- One of two long members at the bottom of a spinning wafer cage. It joins the front ring to the back plate and helps to balance the rotor.
- Measured from its front seat: the rear seat is 469 mm away, and a centre ring crosses from 229.5 to 239.5 mm. All three will be cut to suit its section.
- Its centre line runs 146 mm from the axis, 29.5° from the bottom. Carriers sweep out to radius 128; the bowl allows 175.
- The load in the cage is 65 kg·mm heavy towards the bottom, so mass here must be low, well controlled and easy to set in design.
- 2,500 rpm; deionised water at the outside, 80 °C.
- Any hollow can be vented at either end.
- 200 a year.

Mass control decides the stock. Seamless tube would be the easy choice, but with a 10% wall tolerance each piece could be about 80 g out, or 10 kg·mm at 127 mm below the axis. I start from ground 316L bar of 25 mm and drill it.

The bore is 17.5 mm and goes 204 mm deep from each end. Every millimetre of depth removes 1.9 g, so depth is the setting that balances the loaded rotor. About 50 mm in the middle stays solid, which is where the centre ring is welded on and where the ring's hoop force crosses the member.

At 2,500 rpm the bored part carries 20 N/mm of its own pull. Over a free span of 227.5 mm that gives about 74 MPa, against 170 at yield. The 25 mm diameter keeps it 5.5 mm clear of the carriers' circle.

CAD program (OpenSCAD, mm):

```openscad
// Lower tube.

$fn = 96;

CAGE_L = 487;
FRONT_T = 10;
PLATE_T = 12;
SEAT = 2;
PLATE_Z = CAGE_L - PLATE_T;
TUBE_D = 25;
TUBE_Z = FRONT_T - SEAT;
TUBE_L = PLATE_Z + SEAT - TUBE_Z;
// bored from both ends to balance the loaded rotor, and solid at the centre ring
LOWER_BORE = 17.5;
LOWER_DEPTH = 204;
DRILL_POINT = 0.3 * LOWER_BORE;
eps = 0.01;

// Blind bore down from z = 0, with its drill point
module bore() {
    rotate_extrude()
        polygon([
            [0, -LOWER_DEPTH - DRILL_POINT],
            [LOWER_BORE / 2, -LOWER_DEPTH],
            [LOWER_BORE / 2, eps],
            [0, eps]
        ]);
}

difference() {
    cylinder(d = TUBE_D, h = TUBE_L);
    translate([0, 0, TUBE_L]) bore();
    rotate([180, 0, 0]) bore();
}
```
